- Drives a robot arm from a reducer in the mast and carries grip vacuum up to it. 300 a year.
- Datum: the reducer's output face, 48 mm across, with a 20 mm centring recess and six M4 threads on a 39 mm circle. On that circle two 4 mm dowels stand up 4 mm; they are only slipped in and must not creep out.
- Around the foot, 51 mm across and 12 mm high are free. Above that the mast head's bore is 30.4 mm.
- Vacuum enters from the side at 25 mm. O-rings in the head, for a 30 mm shaft, seal at 18 and 32 mm.
- An earthing contact rubs at 42 mm.
- Ball bearing, 30 mm bore, from 50.5 to 57.5 mm.
- The arm's bridge seats at 70.5 mm and takes the vacuum on the axis. Six M4 screws on a 21 mm circle, the first at 30 degrees, hold it down and reach 8 mm into the shaft. Three 4 mm dowels on a 22.5 mm circle, each midway between two screws, drive it.
- Torque: 24 N m rated, 54 N m peak.

O-rings and an earthing contact rub on this shaft, so it must be smooth, rustproof and bare. I turn it from 304 in one piece with its flange and polish it. Anodised aluminium would insulate the contact.

The flange is 48 mm across and 6 mm thick; with 4 mm screw heads it stays within the 12 mm. The reducer's dowels enter slots 4.5 mm deep. These are blind, so 1.5 mm of metal shuts the dowels in. They are also radial: the flanks take the torque, and the dowels enter even if their circle has strayed.

At the top, three dowels are pressed in 6 mm deep. 

The side port lies in a shallow cove, 1.2 mm deep, so that no O-ring is dragged over a hole's edge during assembly. A 4 mm bore leads up from it to an O-ring seat under the bridge.

The bearing's seat is 30.01 mm; above it, 29.95 mm leads the bearing on.

The model, in OpenSCAD:

```openscad
// Inner shaft.

$fn = 96;

BODY_H = 603;
FLANGE_T = 12;
FLANGE_TOP = BODY_H + FLANGE_T;
COLLAR_H = 4;
OVERTRAVEL = 3.5;  // free under the parked arm and elbow
HEAD_Z = 554;
SWIVEL_Z = 603;
SWIVEL_COVE = [10, 1.2];  // radius, depth; the shaft's port lies in it, so that no O-ring passes an edge
SWIVEL_PORT_D = 2.5;
GLAND_DEPTH = 1.2;  // for O-rings of section 1.5
REACH_OUT_D = 48;
REACH_OUT_H = 24;
REACH_OUT_PCD = 39;
SHAFT_D = 30;
SHAFT_FLANGE_T = 6;
SHAFT_PCD = 21;
SHAFT_SEAT_D = 30.01;  // k5 in the shoulder bearing
SHAFT_BORE = 4;
SHAFT_PILOT = [20, 2];  // diameter, height
SHAFT_GLAND_D = 9;
SHAFT_DOWEL_D = 4;
SHAFT_DOWEL_DEPTH = 6;
SHAFT_DOWEL_PCD = 22.5;
SHAFT_DOWEL_SLOT = [4.6, 4.03];  // radial, in the shaft's flange and in the bridge, so that the dowels enter wherever their holes have strayed: length, width
SHAFT_SLOT_DEPTH = 4.5;  // blind, so that the flange shuts the reducer's dowels in
SHOULDER_SEAT_Z = 13;  // over the upper arm's underside
ARM_Z = FLANGE_TOP + COLLAR_H + OVERTRAVEL;
BRIDGE_Z = 24.5;
BRIDGE_SEAT = 1.5;
PITCH = 0.7;  // M4
CLEARANCE = 4.5;  // M4
LEAD_IN = 0.5;
SLIP = 0.05;  // off the diameter of a pilot
PRESS = 0.02;  // off a hole that grips a pin
eps = 0.01;

NECK_TOP = ARM_Z + SHOULDER_SEAT_Z;
SHAFT_L = ARM_Z + BRIDGE_Z + BRIDGE_SEAT - HEAD_Z - REACH_OUT_H;
HEAD_H = NECK_TOP - HEAD_Z;
SHAFT_PORT_Z = SWIVEL_Z - HEAD_Z - REACH_OUT_H;

module bolt_circle(pcd, count, start = 0) {
    for (k = [0 : count - 1])
        rotate([0, 0, start + 360 * k / count])
            translate([pcd / 2, 0, 0])
                children();
}

// Down from the face at z = 0
module drill(d, depth) {
    translate([0, 0, -depth])
        cylinder(d = d, h = depth + eps);
}

// A blind thread, drilled two pitches deeper.
module tap(m, depth) {
    drill(m - PITCH, depth + 2 * PITCH);
    drill(m, depth);
}

// Points away from the axis; its flanks take the torque.
module dowel_slot() {
    length = SHAFT_DOWEL_SLOT[0];
    width = SHAFT_DOWEL_SLOT[1];
    hull()
        for (side = [-1, 1])
            translate([side * (length - width) / 2, 0])
                circle(d = width);
}

module body() {
    pilot_r = (SHAFT_PILOT[0] - SLIP) / 2;
    seat_r = SHAFT_SEAT_D / 2;
    seat_top = HEAD_H - REACH_OUT_H;
    end_r = (SHAFT_D - SLIP) / 2;  // leads bearing and bridge on
    rotate_extrude()
        polygon([
            [0, -SHAFT_PILOT[1]],
            [pilot_r, -SHAFT_PILOT[1]],  // centres it in the reducer's output
            [pilot_r, 0],
            [REACH_OUT_D / 2, 0],
            [REACH_OUT_D / 2, SHAFT_FLANGE_T],
            [seat_r, SHAFT_FLANGE_T],
            [seat_r, seat_top],
            [end_r, seat_top + 2 * LEAD_IN],
            [end_r, SHAFT_L - LEAD_IN],
            [end_r - LEAD_IN, SHAFT_L],
            [0, SHAFT_L]
        ]);
}

module cove() {
    cove_r = SWIVEL_COVE[0];
    cove_depth = SWIVEL_COVE[1];
    translate([0, 0, SHAFT_PORT_Z])
        rotate_extrude()
            translate([SHAFT_D / 2 - cove_depth + cove_r, 0])
                circle(r = cove_r);
}

difference() {
    body();
    cove();

    // Bore, its gland and the port
    translate([0, 0, SHAFT_PORT_Z - SHAFT_BORE / 2])
        cylinder(d = SHAFT_BORE, h = SHAFT_L - SHAFT_PORT_Z + SHAFT_BORE / 2 + eps);
    translate([0, 0, SHAFT_L])
        drill(SHAFT_GLAND_D, GLAND_DEPTH);
    translate([0, 0, SHAFT_PORT_Z])
        rotate([-90, 0, 0])
            cylinder(d = SWIVEL_PORT_D, h = SHAFT_D / 2 + eps);

    // Flange screws
    translate([0, 0, SHAFT_FLANGE_T])
        bolt_circle(REACH_OUT_PCD, 6)
            drill(CLEARANCE, SHAFT_FLANGE_T + eps);

    // Threads and dowels for the bridge
    translate([0, 0, SHAFT_L]) {
        bolt_circle(SHAFT_PCD, 6, 30)
            tap(4, 10.5);
        bolt_circle(SHAFT_DOWEL_PCD, 3, 60)
            drill(SHAFT_DOWEL_D - PRESS, SHAFT_DOWEL_DEPTH + 1);
    }

    // Slots for the reducer's dowels
    translate([0, 0, -eps])
        bolt_circle(REACH_OUT_PCD, 2, 30)
            linear_extrude(SHAFT_SLOT_DEPTH + eps)
                dowel_slot();
}
```
